A granite polishing machine runs on two steel side rails, each held on a 460 wide concrete wall by four feet, 480 feet a year. Measured from the foot's centre, the wall has M20 sockets 120 to each side of the rail's axis, the rail's 180 wide bottom flange is welded across the top, and 13.5 of grout fills the space below. The fitter must be able to level each rail and shift it sideways to gauge before grouting; after that one foot may carry 12 kN as the bridge rolls over it, in constant wet, and an earth wire with an M8 lug has to end on the foot.

The foot has to be adjustable first and solid afterwards. I cut it from 20 mm S235 plate, 320 x 120, which welds readily to the flange. At 12 kN it presses on the grout with 12,000 / (320 x 120) = 0.3 MPa.

The two anchor holes are slots, 22 x 38, lying across the rail, so the rail can be moved to gauge with the bolts in place. The 44 washer's edge stands 120 - 22 - 90 = 8 from the flange, and a 6 fillet along the flange's edge would leave only 2 of that. So the foot is welded to the flange's underside along its own two long edges, 180 each, and the rail can move 8 each way; the two unwelded edges are closed with sealant against the wet. Two M12 threads beside them, 42 off the slots' line, take levelling screws that stand on the wall. That offset keeps their heads clear of a 44 anchor washer. The M8 earth thread sits at the opposite edge, at one end.

The corners have a radius of 10, and the outline is broken by 0.4 because hands meet it during setting.

CAD program (build123d, mm):

```python
"""Rail foot."""

from build123d import *

X = Vector(1, 0, 0)
Z = Vector(0, 0, 1)
CUT = Mode.SUBTRACT
CLEAR = {4: 4.5, 5: 5.5, 6: 6.6, 8: 9, 10: 11, 12: 13.5, 14: 16, 16: 17.5, 20: 22}
EDGE_BREAK = 0.4  # on cut edges that a hand meets, where the piece is too large to tumble


def grid(xs, ys, zs):
    return [(x, y, z) for x in xs for y in ys for z in zs]


def pair(half, middle=0):
    return (middle - half, middle + half)


RAIL_FOOT = (320, 120, 20)
ANCHOR_XS = pair(120)
ANCHOR_SLOT = 38
LEVELLING_SCREWS = [(x, -42) for x in ANCHOR_XS]
FOOT_EARTH = (-120, 42, RAIL_FOOT[2])


def facing(at, way, x=None):
    """A place whose z axis points that way."""
    return Location(Plane(origin=at, z_dir=way, x_dir=x))


def block(xs, ys, zs, mode=Mode.ADD, r=0, along=Axis.Z):
    (x0, x1), (y0, y1), (z0, z1) = sorted(xs), sorted(ys), sorted(zs)
    solid = Solid.make_box(x1 - x0, y1 - y0, z1 - z0, Plane((x0, y0, z0)))
    add(solid.fillet(r, solid.edges().filter_by(along)) if r else solid, mode=mode)


def rods(d, points, way, length, mode=Mode.ADD):
    with Locations(*[facing(p, way) for p in points]):
        Cylinder(d / 2, length, align=(Align.CENTER, Align.CENTER, Align.MIN), mode=mode)


def holes(d, points, way, depth):
    rods(d, points, way, depth, CUT)


def across(edge, t):
    return edge.geom_type == GeomType.LINE and abs(edge.length - t) < 1e-4


def cut_faces(shape, t):
    """The narrow faces round a flat or bent sheet of thickness t."""
    return [face for face in shape.faces() if any(across(edge, t) for edge in face.edges())]


def break_edges(part, t, size):
    """Chamfers a sheet's outline on both sides; with size 0 it stays as cut."""
    if size:
        chamfer([edge for face in cut_faces(part, t) for edge in face.edges() if not across(edge, t)], size)


def slots(width, length, points, way, along, depth, mode=CUT):
    for p in points:
        with BuildSketch(Plane(origin=p, z_dir=way, x_dir=along)) as sketch:
            SlotOverall(length, width)
        extrude(sketch.sketch, amount=depth, mode=mode)


def on_z(points, z):
    return [(x, y, z) for x, y in points]


edge = EDGE_BREAK

with BuildPart() as part:
    block(pair(RAIL_FOOT[0] / 2), pair(RAIL_FOOT[1] / 2), (0, RAIL_FOOT[2]), r=10)
    break_edges(part, RAIL_FOOT[2], edge)
    slots(CLEAR[20], ANCHOR_SLOT, grid(ANCHOR_XS, [0], [0]), Z, X, RAIL_FOOT[2])
    holes(12, on_z(LEVELLING_SCREWS, 0), Z, RAIL_FOOT[2])
    holes(8, [FOOT_EARTH], -Z, RAIL_FOOT[2])

result = part.part
```
